Two sections of a slim power tool meet end to end and must be drawn tight without either of them turning, since an octagon between them already locks them against torque. Taking the joint face as zero, the front section has a male M35 x 1 left-hand thread from -8 mm to 0, with a 38 mm shoulder at -12 mm, and the rear section a male M38 x 1 right-hand thread from 0 to 11.3 mm. The coupling part sees about 2 N m of bending from the motor's weight, is tightened with a pin spanner in an oily hall, must leave room for a neighbouring tool 50 mm away, and is needed 800 times a year.

With threads of opposite hand, one nut pulls both sections in at once, 2 mm for each turn. It runs from -8 to 11 mm, 19 mm long, and so stays 4 mm short of the shoulder.

Inside are 7 mm of M35 left-hand thread and 9 mm of M38 right-hand thread. A 3 mm relief, 38.3 mm across, lies between them for the tool to run out. Both threads are cut in one chucking of C45 bar, which keeps them coaxial.

The outside is 42 mm. That leaves 2 mm of wall over the larger thread and 8 mm to a like neighbour. The eight spanner holes go over the smaller thread, where the wall is 3.5 mm. They are 3.5 mm across and only 1.5 mm deep, so the drill's point stays clear of the thread. With eight holes, the spanner finds a new grip every 45 degrees.

CAD program (FreeCAD, mm):

```python
"""Ring nut. Stations count from the tool's mounting face, and the joint face is at 126.
The solid has its zero at the nut's own front face, 8 mm ahead of the joint, with Z to the rear."""

import math
import FreeCAD as App
import Part
from FreeCAD import Vector

NUT_FRONT = 118
NUT_REAR = 137
NUT_D = 42
NUT_HOLES = 8
NUT_HOLE_AT = 122
SPANNER_D = 3.5
NUT_HOLE_DEPTH = 1.5
LEFT_THREAD, RIGHT_THREAD, NUT_RELIEF = 35, 38, (125, 128)  # M35 x 1 left and M38 x 1 right
CHAMFER = 0.8


def half_section(corners):
    """The face that is revolved about Z. Corners are (diameter, station)."""
    points = [Vector(d / 2, 0, z - NUT_FRONT) for d, z in corners]
    return Part.Face(Part.makePolygon(points + points[:1]))


def polar(radius, angle):
    return radius * math.cos(math.radians(angle)), radius * math.sin(math.radians(angle))


RING_NUT = [
    (LEFT_THREAD, NUT_FRONT),
    (NUT_D - 2 * CHAMFER, NUT_FRONT),
    (NUT_D, NUT_FRONT + CHAMFER),
    (NUT_D, NUT_REAR - CHAMFER),
    (NUT_D - 2 * CHAMFER, NUT_REAR),
    (RIGHT_THREAD, NUT_REAR),
    (RIGHT_THREAD, NUT_RELIEF[1]),
    (RIGHT_THREAD + 0.3, NUT_RELIEF[1]),
    (RIGHT_THREAD + 0.3, NUT_RELIEF[0]),
    (LEFT_THREAD, NUT_RELIEF[0]),
]

nut = half_section(RING_NUT).revolve(Vector(0, 0, 0), Vector(0, 0, 1), 360)

# Each spanner hole is cut from its flat floor outward, past the rim
holes = []
for k in range(NUT_HOLES):
    angle = k * 360 / NUT_HOLES
    floor = Vector(*polar(NUT_D / 2 - NUT_HOLE_DEPTH, angle), NUT_HOLE_AT - NUT_FRONT)
    outward = Vector(*polar(1, angle), 0)
    holes.append(Part.makeCylinder(SPANNER_D / 2, NUT_HOLE_DEPTH + 1, floor, outward))

result = nut.cut(holes)
Part.show(result)
```
